A phone holder slides along a channel in the face of a flight remote. This part sits under the channel's floor, holds the slide in, and gives it enough friction to stay where it is put.

Datum: the underside of the floor.

- Slot in the floor: 3.8 mm wide.
- Two posts of the slide come through the slot, 8.5 mm apart along it, and end flush with the underside while the slide stands 0.1 mm clear above the floor, which is its play. They take 1.4 × 4 mm thread-forming screws.
- Smooth tracks, 2 mm wide, run 9.0 mm either side of the slot's middle. Near the slide's outer end they step down by 0.25 mm, and there the slide should hold harder.
- A circuit board lies 3.3 mm below; screw heads are 1.2 mm high.
- Travel 64 mm. It must hold a 250 g phone with the remote upright.
- 100,000 a year.

The part is both a retainer and a spring that rubs, so I mould it in acetal, which slides well and springs back. It is a plate of 19.6 × 12 mm, 1.0 mm thick, screwed to the two posts.

Small pads, 0.2 mm high, rest on the posts and keep the plate off the floor. Only two ridges touch, one on each track. They stand 0.35 mm higher than the pads, so the wings are already bent when the screws are tight. But they also draw the slide down through its 0.1 mm of play, which leaves a bend of 0.25 mm. By the cantilever formula, with 7.7 mm from screw head to ridge, each wing presses with about 4.6 N.

At a friction of 0.2, on the tracks and again under the slide, that holds about 3.7 N against the phone's 2.5 N. Ridges only 0.25 mm above the pads would keep a bend of 0.15 mm: each wing would press with about 2.8 N, and the grip of 2.2 N would let the phone slip, except at the outer end. With the ridges at 0.35 mm, the step there doubles the bend and the grip, to about 7.4 N. Stress through the screw holes is then about 48 MPa, so relaxation there is to be tested.

The ridges slope at both ends and ride onto the step. The screw heads clear the board by about 0.8 mm.

CAD program (CadQuery, mm):

```python
"""Slide keeper. Holds the slide in its channel; its two wings spring against the underside of the channel's floor.
That underside is at z = 0.3 here, and the slot runs along y at x = 0."""

import cadquery as cq

SMALL_CLEAR = 1.6
LARGE_BOSS = 3.6
CHANNEL_Z = 1.5
HOLDER_POSTS = (-33.5, -25)
KEEPER_WING = 9.0
KEEPER_PRESS = 0.35  # ridges over the pads; the slide's play takes 0.1 of it

top, middle = CHANNEL_Z - 1.2, sum(HOLDER_POSTS) / 2
posts = [(0, y) for y in HOLDER_POSTS]
ridge = [(middle + y, top + z) for y, z in ((-3, -0.2), (-1.5, KEEPER_PRESS), (1.5, KEEPER_PRESS), (3, -0.2))]

plate = (
    cq.Workplane("XY", origin=(0, middle, top - 1.2))
    .rect(2 * KEEPER_WING + 1.6, 12)
    .extrude(1.0)
    .edges("|Z")
    .fillet(1.5)
)
bosses = cq.Workplane("XY", origin=(0, 0, top - 0.2)).pushPoints(posts).circle((LARGE_BOSS - 0.2) / 2).extrude(0.2)
right_ridge = cq.Workplane("YZ", origin=(KEEPER_WING - 0.6, 0, 0)).polyline(ridge).close().extrude(1.2)
holes = cq.Workplane("XY", origin=(0, 0, -2)).pushPoints(posts).circle(SMALL_CLEAR / 2).extrude(4)

keeper = plate.union(bosses).union(right_ridge).union(right_ridge.mirror("YZ")).cut(holes)

result = keeper
```
